A tyre gripper hangs from a robot's tool flange on a steel tube. This piece joins the tube to the flange. z = 0 is the flange's face, z up, mm.

- Flange: face Ø160, centring bore Ø63, M10 threads at 30° steps on Ø125, except at the two Ø10 dowels, which lie opposite each other on the same circle. The gripper must return to the same place after removal.
- Tube: Ø107.95, wall 6.35, mild steel, upper end at z −62; to be welded.
- M10 screw heads, Ø16 and 10 high, go in from below and must stay reachable and clear of the weld.
- Load: 160 kg in all, swung sideways at up to 1 g, 400 below the face.
- 400 a year, indoors.

S235 welds to the tube without preheating, and the round shape is turned. A Ø62.95 spigot, 5 mm high, centres the head in the flange. Two reamed holes take the dowels and hold the angle, but dowels and screws also fit with the head half a turn round, and a plain rim wouldn't show the right way. So the head has a drilled spot, Ø4 and 1 mm deep, in the rim of its Ø160 flange beside one dowel hole; this goes under the Ø6 hole in the rim of the robot's flange.

The Ø160 flange is 14 mm thick and uses eight of the ten threads. The sideways load gives 1.57 kN × 0.4 m = 628 N m, or 2 × 628 / (8 × 0.0625) = 2.5 kN on the worst screw, which is little for M10.

Below the flange a Ø106 neck passes the screw heads with 1.5 mm to spare. It runs down to z −56, so the weld lies 32 mm below the heads. There the neck steps to Ø98, which leaves a groove 6 mm wide up to the tube's end, and a Ø94.8 spigot enters the tube and lines it up. The neck is bored to Ø90, and a Ø48 hole goes through the flange.

CAD program (build123d, mm):

```python
"""Column head."""

import math
from collections import namedtuple
from build123d import *

Bore = namedtuple("Bore", "kind at way d depth pitch")  # a machined hole, from its mouth along way
Turned = namedtuple("Turned", "start outside inside")  # (diameter, up to z) steps from z = start


def polar(length, angle, about=(0, 0)):
    return about[0] + length * math.cos(math.radians(angle)), about[1] + length * math.sin(math.radians(angle))


def ring(d, count, start=0, about=(0, 0)):
    return [polar(d / 2, start + 360 * k / count, about) for k in range(count)]


LEAD_IN = 0.8
LEAST_BORED = 21.5  # smaller holes in turned pieces are drilled
PITCH = {3: 0.5, 4: 0.7, 5: 0.8, 6: 1, 8: 1.25, 10: 1.5, 12: 1.75, 16: 2, 20: 2.5, 24: 3}
CLEARANCE = {3: 3.4, 4: 4.5, 5: 5.5, 6: 6.6, 8: 9, 10: 11, 12: 13.5, 16: 17.5, 20: 22}
COUNTERBORE = {5: 9.5, 6: 11, 8: 15, 10: 18, 12: 20, 16: 26}
TOOL_DOWELS = ring(125, 2)
TOOL_SCREWS = [spot for spot in ring(125, 12) if abs(spot[1]) > 1]
COLUMN_HEAD = Turned(-67, [(94.8, -62), (98, -56), (106, -14), (160, 0), (62.95, 5)], [(90, -14), (48, 5)])
COLUMN_SCREWS = [spot for spot in TOOL_SCREWS if abs(spot[0]) > 1]


def point(axis, level, u=0, v=0):
    return Vector({"X": (level, u, v), "Y": (u, level, v), "Z": (u, v, level)}[axis])


def across(axis, level):
    plane = {"X": Plane.YZ, "Y": Plane.XZ, "Z": Plane.XY}[axis]
    return Plane(point(axis, level), plane.x_dir, plane.z_dir)


def on(face, level, spots=((0, 0),), about=(0, 0), frame=Pos()):
    """Places on a face, each with its z pointing out of the metal."""
    axis, out = face[1], point(face[1], int(face[0] + "1"))
    return [frame * Plane(point(axis, level, u + about[0], v + about[1]), across(axis, 0).x_dir, out).location for u, v in spots]


def sunk(places, depth):
    return [place * Pos(0, 0, -depth) for place in places]


def bores(kind, places, d, depth, pitch=None):
    """kind: drill, tap through, ream through; tap, ream and passage (blind); sink (flat floor); seat (bored to size, with a lead-in)."""
    return [Bore(kind, p.position, -p.z_axis.direction, d, depth, pitch or PITCH.get(d)) for p in places]


def screw_holes(places, size, depth, sink=0):
    return (bores("sink", places, COUNTERBORE[size], sink) if sink else []) + bores("drill", sunk(places, sink), CLEARANCE[size], depth - sink)


def pilot(hole):
    """Diameter and depth of the drill that goes before a tap or reamer."""
    if hole.kind.startswith("tap"):
        d = hole.d - hole.pitch
        return (round(d + 0.01, 1) if d < 13 else round(2 * d) / 2), hole.depth + 3 * hole.pitch
    return (round(hole.d - 0.2, 1) if hole.d < 13 else round(hole.d) - 0.5), hole.depth + ("through" in hole.kind)


def machine(holes):
    """Cuts the holes out of the piece that is being built."""
    tools = []
    for hole in holes:
        r = hole.d / 2
        shape = [(0, 0), (r, 0), (r, hole.depth), (0, hole.depth)]
        if hole.kind in ("tap", "ream"):
            d, depth = pilot(hole)
            shape[3:] = [(d / 2, hole.depth), (d / 2, depth), (0, depth + 0.3 * d)]
        if hole.kind == "passage":
            shape[3] = (0, hole.depth + 0.3 * hole.d)
        if hole.kind == "seat":
            shape[1:2] = [(r + LEAD_IN, 0), (r, LEAD_IN)]
        half = Face(Wire.make_polygon([(x, 0, z) for x, z in shape]))
        tools.append(Plane(hole.at, z_dir=hole.way) * Solid.revolve(half, 360, Axis.Z))
    add(tools, mode=Mode.SUBTRACT)


def contour(shape, edge=LEAD_IN):
    """The (radius, z) corners of a turned piece, up its outside and down its inside, with the outer corners broken."""
    corners = []
    for steps, way in ((shape.outside, 1), (shape.inside or [(0, shape.outside[-1][1])], -1)):
        ends = [shape.start] + [z for _, z in steps]
        corners += [(d / 2, z) for k, (d, _) in enumerate(steps) for z in ends[k:k + 2]][::way]
    drilled = [corner for corner in corners[2 * len(shape.outside):] if 2 * corner[0] < LEAST_BORED]
    corners, broken = list(dict.fromkeys(corners)), []
    for k, here in enumerate(corners):
        before, after = Vector(corners[k - 1]) - Vector(here), Vector(corners[(k + 1) % len(corners)]) - Vector(here)
        size = round(min(edge, before.length / 3, after.length / 3), 1)
        if here not in drilled and size >= 0.3 and after.cross(before).Z > 0:
            broken += [tuple(Vector(here) + side.normalized() * size)[:2] for side in (before, after)]
        else:
            broken.append(here)
    return broken


# A spot 1 deep in the flange's rim, drilled from 1 outside it: goes under the 6 mm hole in the rim of the robot's flange
COLUMN_HEAD_MARK = bores("drill", on("+X", COLUMN_HEAD.outside[3][0] / 2 + 1, [(0, -7)]), 4, 2)
COLUMN_HEAD_HOLES = screw_holes(on("+Z", 0, COLUMN_SCREWS), 10, 14) + bores("ream through", on("+Z", 0, TOOL_DOWELS), 10.02, 14) + COLUMN_HEAD_MARK
shape = COLUMN_HEAD
holes = COLUMN_HEAD_HOLES
edge = LEAD_IN

with BuildPart() as piece:
    with BuildSketch(Plane.XZ):
        Polygon(*contour(shape, edge), align=None)
    revolve(axis=Axis.Z)
    if holes:
        machine(holes)

result = piece.part
```
